On top of a toy robot's elastic band gun, this cube turns the corner between an upright riser and the servo unit that works the trigger. From its centre, with x backward and y up, the riser's channel meets it 12 mm below and the servo unit's channel 12 mm in front; both are 3 mm deep and take the robot's 17 mm square clip plate, 2.8 mm high with 45 degree flanks 1.6 mm high and a 10 mm recess 0.6 mm deep. The cocked band pulls with 6 N, forward and 19 degrees downward, at a hook 71 mm in front of the centre and 10 mm above it, and a jammed trigger twists the cube with 1.9 N m about z; one side, with its face at z = 15 mm, should take a light accessory on the same plate, and 40 cubes are needed a year.

At the riser's clip the band's pull makes 5.7 N x 22 mm + 1.9 N x 71 mm = 0.26 N m, and a jammed trigger 1.9 N m. The two loaded plates, below and in front, are therefore the part's real work.

The cube is printed in ABS with the accessory's channel face down. All four side plates then grow with the layers, and a pull away from the cube runs along them instead of peeling them apart.

That face carries a plain channel, open at both ends, with no tongue to bend. Small pads on its lips hold a light accessory by friction.

Plates on the three remaining sides take further modules. The body is 24 mm wide with an 18 mm hollow, which leaves 3 mm walls and 3 mm behind the channel. The hollow's roof rises at 50 degrees toward the top of the print, so no support is trapped inside.

The part in FreeCAD (millimetres):

```python
"""Trigger cube. Its spare socket is a plain channel."""

import math
import FreeCAD as App
import Part
from FreeCAD import Vector

PLAY = 0.2  # between printed faces that slide together
CLIP_H = 3  # depth of a socket
PLATE = 17
PLATE_EDGE, PLATE_CORNER = 1.2, 1  # its corners are chamfered, to find the socket
UNDERCUT = 1.6  # the 45 degree flank
NECK = PLATE - 2 * UNDERCUT
LIP_LAND = 0.4  # a socket's lips end blunt
SOCKET_HALF = PLATE / 2 + PLAY
SOCKET_FLARE = 2.2  # of each lip, at the mouth
PAD_AT, PAD_L, PAD_RAMP = 5.5, 3, 1.2
PAD_BITE = 0.04  # a spare socket has no tongue, and holds by the friction of its pads
DIMPLE_D, DIMPLE_H, DIMPLE_SLOPE = 10, 0.6, 30  # the round recess in each plate
CUBE = 24
CUBE_R = 3
CORE = 18
ROOF_PITCH = 50
CUBE_FACE = CUBE / 2 + CLIP_H  # centre to a socket's face
X, Y, Z = Vector(1, 0, 0), Vector(0, 1, 0), Vector(0, 0, 1)


def frame(origin, x, z):
    return App.Placement(origin, App.Rotation(x, z.cross(x), z, "ZXY"))


def outline(points):
    """A closed wire through the given points."""
    return Part.makePolygon([*points, points[0]])


def prism(points, direction):
    return Part.Face(outline(points)).extrude(direction)


def mirrored(half):
    """A closed outline from its points on the +y side."""
    return [*((x, -y) for x, y in half), *reversed(half)]


def square(size, z):
    h = size / 2
    return outline([Vector(x, y, z) for x, y in mirrored([(-h, h), (h, h)])])


def slope_run(height):
    return height / math.tan(math.radians(DIMPLE_SLOPE))


def clip_plate():
    """The male clip, standing on z = 0."""
    top = UNDERCUT + PLATE_EDGE
    flank = Part.makeLoft([square(NECK, 0), square(PLATE, UNDERCUT)], True, True)
    plate = flank.fuse(Part.makeBox(PLATE, PLATE, PLATE_EDGE, Vector(-PLATE / 2, -PLATE / 2, UNDERCUT)))
    side = PLATE / 2 + 1
    corner = side - (PLATE_CORNER + 2)
    octagon = mirrored([(-side, corner), (-corner, side), (corner, side), (side, corner)])
    plate = plate.common(prism([Vector(x, y, 0) for x, y in octagon], Z * top))
    dimple = Part.makeCone(DIMPLE_D / 2 - slope_run(DIMPLE_H), DIMPLE_D / 2, DIMPLE_H, Vector(0, 0, top - DIMPLE_H))
    return plate.cut(dimple)


def clip_channel(mouth, end, bite):
    """The room of a female clip under z = 0; the plate slides in from the face at x = mouth."""
    lip = NECK / 2 + PLAY + LIP_LAND
    section = mirrored([(-CLIP_H, SOCKET_HALF), (-UNDERCUT, SOCKET_HALF), (-LIP_LAND, lip), (0, lip)])
    room = prism([Vector(-end, y, z) for z, y in section], X * (end + mouth + 1))
    for side in (-1, 1):
        crest, foot = side * (lip - PLAY - bite), side * (lip + PLAY)
        for x in (-PAD_AT, PAD_AT):
            pad = prism(
                [
                    Vector(x - PAD_L / 2, crest, -LIP_LAND),
                    Vector(x + PAD_L / 2, crest, -LIP_LAND),
                    Vector(x + PAD_L / 2 + 2 * PAD_RAMP, foot, -LIP_LAND),
                    Vector(x - PAD_L / 2 - 2 * PAD_RAMP, foot, -LIP_LAND),
                ],
                Vector(0, side * UNDERCUT, -UNDERCUT),
            )
            room = room.cut(pad)
    flare = mirrored([(mouth - SOCKET_FLARE - 1, lip - 1), (mouth, lip + SOCKET_FLARE), (mouth + 1, lip + SOCKET_FLARE)])
    room = room.fuse(prism([Vector(x, y, 0) for x, y in flare], Z * -CLIP_H))
    return room.removeSplitter()


def spare_socket(mouth, end):
    return clip_channel(mouth, end, PAD_BITE)


def core(length, width, height):
    """A hollow whose gabled roof, toward +z, is printed without support."""
    eaves = height / 2 - width / 2 * math.tan(math.radians(ROOF_PITCH))
    gable = [(-width / 2, -height / 2), (width / 2, -height / 2), (width / 2, eaves), (0, height / 2), (-width / 2, eaves)]
    return prism([Vector(-length / 2, y, z) for y, z in gable], X * length)


def plated_cube():
    """Five plates, and stock for a socket on +z."""
    cube = Part.makeBox(CUBE, CUBE, CUBE / 2 + CUBE_FACE, Vector(-CUBE / 2, -CUBE / 2, -CUBE / 2))
    cube = cube.makeFillet(CUBE_R, cube.Edges)
    plate = clip_plate()
    for way, along in ((X, Y), (X * -1, Y), (Y, X), (Y * -1, X), (Z * -1, X)):
        cube = cube.fuse(plate.transformed(frame(way * (CUBE / 2), along, way).toMatrix()))
    return cube


cube = plated_cube()
cube = cube.cut(spare_socket(CUBE / 2, CUBE_FACE).translated(Vector(0, 0, CUBE_FACE)))
cube = cube.cut(core(CORE, CORE, CORE).rotated(Vector(0, 0, 0), X, 180))

result = cube
Part.show(result)
```
